Between the two side plates of a robot's hip, 20 mm apart, a servo hangs by its ears. This part carries one ear and ties the plates together. Datum: middle of the ear's underside; x toward the foot, y across the hip, z up.
- Two M3 × 8 screws come down through the 2.5 mm thick ear at y = ±5 mm.
- Each side plate, 3 mm thick, is held by one M3 × 10 screw on the line x = 0, z = −10.2.
- The hanging servo's end face is at x = −3.7, and another servo's case at x = +6.3.
- The servo's lead leaves its end face below z = −19.
- Load: it pushes the ear up with about 34 N while the foot is down, and pulls with a few newtons while the foot is raised.
- Indoor use, six a year.

The load comes and goes with every step, and the screws have only short threads, so I want metal here: black-anodised aluminium 6061 flat bar, faced to 20 mm, drilled and tapped.

The gap between the two servos is 10 mm. A 6 mm wide bar leaves 0.7 mm to the hanging servo and 3.3 mm to the other, with 1.5 mm of wall on each side of an M3 thread.

The height comes from keeping the crossing holes apart. An ear screw enters by 8 − 2.5 = 5.5 mm, so its thread is 6.3 mm deep and its drilling 7.1. The cross thread's upper side lies 8.7 mm down, which leaves 1.6 mm between them. At 13 mm high, the bar has 1.3 mm under the cross thread and still ends well above the lead.

The cross hole is tapped from end to end. Each plate screw uses 7 mm of it.

The part in CadQuery (millimetres):

```python
"""Hip front bar."""

import cadquery as cq

M3 = 3
M3_CORE = 2.5
THREAD_CHAMFER = 0.2
HIP_GAP = 20  # between the hip's side plates
EAR_PITCH = (48, 10)  # standard servo mounting pattern
FRONT_BAR = dict(wide=6, high=13, ear=0, ear_thread=6.3, ear_drill=7.1, end=(0, -10.2))
size = FRONT_BAR
end = (size["end"][0], 0, size["end"][1])

result = (
    cq.Workplane("XY", origin=(0, 0, -size["high"]))
    .box(size["wide"], HIP_GAP, size["high"], centered=(True, True, False))
    .faces(">Y").workplane(origin=end)
    .cskHole(M3, M3 + 2 * THREAD_CHAMFER, 90)
    .faces("<Y").workplane(origin=end)
    .cskHole(M3, M3 + 2 * THREAD_CHAMFER, 90)
    .faces(">Z").workplane(origin=(size["ear"], 0, 0))
    .rarray(1, EAR_PITCH[1], 1, 2)
    .cboreHole(M3_CORE, M3, size["ear_thread"], size["ear_drill"])
)
```
